Under the ceiling of the transformer room hangs a box that gathers the warm air from two fans and hands it to a duct. Design its front, bottom and back. Separate flat plates, 1.5 thick, close the ends, with their outer faces 990 apart.

Datum: the lower front edge, at the middle of the width; y runs to the rear, z up.

- The ceiling is at z = 456.5.
- The duct begins at y = 1,160. Its bore is 850 × 325, centred at x = 0, z = 235, with a 1.5 wall.
- The fans, 3.5 kg each, are pushed up from below at x = −230 and 180, y = 260. Their bodies are 300 in diameter, and each has four 4.8 mm tapping screws on a square of 240.
- A lamp of 1.1 kg hangs on the front by two such screws at x = −410 and 280, z = 434.5.

The air flow is 3,000 m³/h at up to about 65 °C. Yearly need: 120.

Front, bottom and back are one sheet of 1.5 mm DC01, laser cut flat with all its holes and folded twice into a U. That leaves no seams along the box, and 120 a year need no tool beyond the press brake. The sheet is 987 long, so that the two end plates bring it to 990.

The fans weigh only 7 kg together. They hang near the front fold, where the upright front stiffens the bottom. Their openings are 301 for the 300 bodies, and all screws bite into 3.8 pilot holes.

The opening in the back is 840 × 315, which is 5 smaller than the duct's bore on every side. The duct's end therefore stands wholly on sheet. Air passes the opening at 0.83 / (0.84 × 0.315) = 3.1 m/s.

The upper edges meet the ceiling and are welded to it. The box is painted with the shell.

The model, in build123d:

```python
"""Fan box. Front, floor and back of the overhead box, from its lower front edge."""

from build123d import *

RIGHT = (1, 0, 0)
BACK = (0, 1, 0)
UP = (0, 0, 1)
CUT = Mode.SUBTRACT


def row(count, pitch, middle=0):
    return [middle + (i - (count - 1) / 2) * pitch for i in range(count)]


def span(size, middle=0):
    return (middle - size / 2, middle + size / 2)


PILOT = 3.8
HEIGHT = 2591
TIMBER_H = 100
RAIL = 100
CORNER_H = 118
HEAD = TIMBER_H + HEIGHT - CORNER_H  # underside of the top frame
ROOF = HEAD + RAIL
LINER = 1.5
BOW_H = 60
CEILING = ROOF - BOW_H - LINER
INTAKE_W = 850
OUTLET_H, OUTLET_Z = 325, 2390
BOX_X = 2130
BOX_W = 990
BOX_D = 1160
BOX_Z = 2155
EXHAUST_XS, EXHAUST_Y, EXHAUST_D, EXHAUST_SCREWS = row(2, 410, -25), 260, 300, 240
LAMP_X = 2065
LAMP_Z = CEILING - 22
LAMP_SCREWS = 690


def outline(points):
    """A sketch through corners (u, v) or (u, v, radius)."""
    with BuildSketch() as sketch:
        Polygon(*[p[:2] for p in points], align=None)
        for radius in sorted({p[2] for p in points if len(p) > 2}):
            corners = [Vector(p[:2]) for p in points if p[2:] == (radius,)]
            fillet([v for v in sketch.vertices() if any((Vector(v) - c).length < 1e-4 for c in corners)], radius)
    return sketch.sketch


def folded(line, thick, radius=None):
    """The section of a folded sheet along its middle line; a corner's third figure is its own inside radius."""
    ways = [(Vector(b[:2]) - Vector(a[:2])).normalized() for a, b in zip(line, line[1:])]
    faces = {-1: [], 1: []}
    for i, point in enumerate(line):
        before, after = ways[max(i - 1, 0)], ways[min(i, len(ways) - 1)]
        mitre = Vector(-before.Y - after.Y, before.X + after.X) * (thick / 2 / (1 + before.dot(after)))
        inside = point[2] if len(point) > 2 else radius or thick
        for side, corners in faces.items():
            at, turn = Vector(point[:2]) + mitre * side, before.cross(after).Z * side
            corners.append((at.X, at.Y) if abs(turn) < 1e-9 else (at.X, at.Y, inside + thick * (turn < 0)))
    return outline(faces[-1] + faces[1][::-1])


def channel(wide, deep, thick, radius=None):
    """A folded U: its back lies on v = 0, its legs reach v = deep."""
    u = (wide - thick) / 2
    return folded([(-u, deep), (-u, thick / 2), (u, thick / 2), (u, deep)], thick, radius)


def along(axis, sketch, start, end, mode=Mode.ADD):
    """Extrudes a sketch along "x" (drawn in y, z), "y" (in x, z) or "z" (in x, y)."""
    plane, way = {"x": (Plane.YZ, RIGHT), "y": (Plane.XZ, BACK), "z": (Plane.XY, UP)}[axis]
    extrude(Pos(Vector(way) * min(start, end)) * (plane * sketch), abs(end - start), dir=way, mode=mode)


def block(xs, ys, zs, mode=Mode.ADD):
    with Locations([(min(xs), min(ys), min(zs))]):
        Box(*(abs(b - a) for a, b in (xs, ys, zs)), align=Align.MIN, mode=mode)


def bosses(d, places, way, length, mode=Mode.ADD):
    with Locations([facing(p, way) for p in places]):
        Cylinder(d / 2, length, align=(Align.CENTER, Align.CENTER, Align.MIN), mode=mode)


def holes(d, places, way, depth):
    bosses(d, places, way, depth, CUT)


def facing(at, way):
    """The place at a point, with its z axis along a way."""
    return Plane(origin=at, z_dir=way).location


with BuildPart() as p:
    along("x", Pos(BOX_D / 2, 0) * channel(BOX_D, CEILING - BOX_Z, LINER), *span(BOX_W - 2 * LINER))
    holes(EXHAUST_D + 1, [(x, EXHAUST_Y, 0) for x in EXHAUST_XS], UP, LINER)
    holes(PILOT, [(u, v, 0) for x in EXHAUST_XS for u in row(2, EXHAUST_SCREWS, x) for v in row(2, EXHAUST_SCREWS, EXHAUST_Y)], UP, LINER)
    holes(PILOT, [(x, 0, LAMP_Z - BOX_Z) for x in row(2, LAMP_SCREWS, LAMP_X - BOX_X)], BACK, LINER)
    block(span(INTAKE_W - 10), span(10, BOX_D), span(OUTLET_H - 10, OUTLET_Z - BOX_Z), CUT)

result = p.part
```
